- A blue light band round the tail of a patrol robot, seen from behind and from both sides. It fills the seam between lower shell and cover.
- Datum: the seam's plane, y forward from above the axle, z square to the plane.
- Seam: 12.2 high. Its outline is the cover's edge, an oval 374 wide that reaches back to y −464. The lower shell's edge meets it at the back, but lies up to 6 further in along the sides. Both shells have walls 3 thick there.
- A bumper plate fills the rest of the seam from y −59.5 forward.
- Light source: a self-adhesive LED strip, 8 wide and 2 thick, 12 V, 4 W, with single bright points that mustn't show.
- The cover lifts off; the band stays on the lower shell.
- 200 a year.

The seam is flat, so the band can be cut as one U from opal acrylic sheet. Cast sheet sold as 12 may be anything from 10.4 to 13.6 thick, and a thick one would hold the cover up. So 15 mm sheet is first faced to 12 ± 0.1, on the side that goes under the cover. The laser leaves the visible edge smooth, and no bending or mould is needed. With a glue line of 0.1 below and the same gap above, it fills the 12.2.

The band is 16 wide, so it covers the lower shell's wall, which reaches up to 9 in from the band's outer edge at the sides. A routed groove, 5 wide, runs 8 in from the outer edge and leaves a 3 mm inner wall. The LED strip sticks to that wall and shines outward through 3 mm of air and 8 mm of opal, which blurs the points.

The groove stops 2.5 above the underside and opens upward, inside the cover's wall, so the strip can be replaced with the cover off. The ends stop at y −60.5, 1 short of the bumper plate.

The model, in CadQuery:

```python
"""Light diffuser. The LED strip sticks on the groove's inner wall and shines outward. z = 0 is the underside, 0.1 above the seam's plane."""

import math
import cadquery as cq

STRIP_H = 12
FULLNESS = (3.8, 3)
STRIP_ROW = (187, -464, -130, 211)
STRIP_END = -60
DIFFUSER_W = 16
LED_GROOVE = (8, 13)
LED_FLOOR = 2.5


def outline(row, fullness, count=48):
    """Points round one row, clockwise from its front; a fullness of 2 is an ellipse, 4 a full oval."""
    half, back, widest, front = row
    points = []
    for k in range(count):
        across, ahead = math.sin(2 * math.pi * k / count), math.cos(2 * math.pi * k / count)
        n = fullness[ahead > 0]
        r = (abs(across) ** n + abs(ahead) ** n) ** (-1 / n)
        y = widest + (front - widest if ahead > 0 else widest - back) * r * ahead
        points.append((half * r * across, y))
    return points


def seam_points(inset):
    half, back, widest, front = STRIP_ROW
    return outline((half - inset, back + inset, widest, front - inset), FULLNESS)


def seam_band(outside, inside, end):
    """Part of a band that follows the seam, between two distances in from the cover's edge."""
    outer, inner = seam_points(outside), seam_points(inside)
    parameters = list(range(len(outer) + 1))
    ahead = cq.Workplane("XY").box(400, 400, 40, centered=(True, False, True)).translate((0, end, 0))
    return (
        cq.Workplane("XY")
        .spline(outer, periodic=True, parameters=parameters, makeWire=True)
        .spline(inner, periodic=True, parameters=parameters, makeWire=True)
        .extrude(STRIP_H)
        .cut(ahead)
    )


diffuser = seam_band(0, DIFFUSER_W, STRIP_END - 0.5)
groove = seam_band(*LED_GROOVE, STRIP_END).translate((0, 0, LED_FLOOR))

result = diffuser.cut(groove)
```
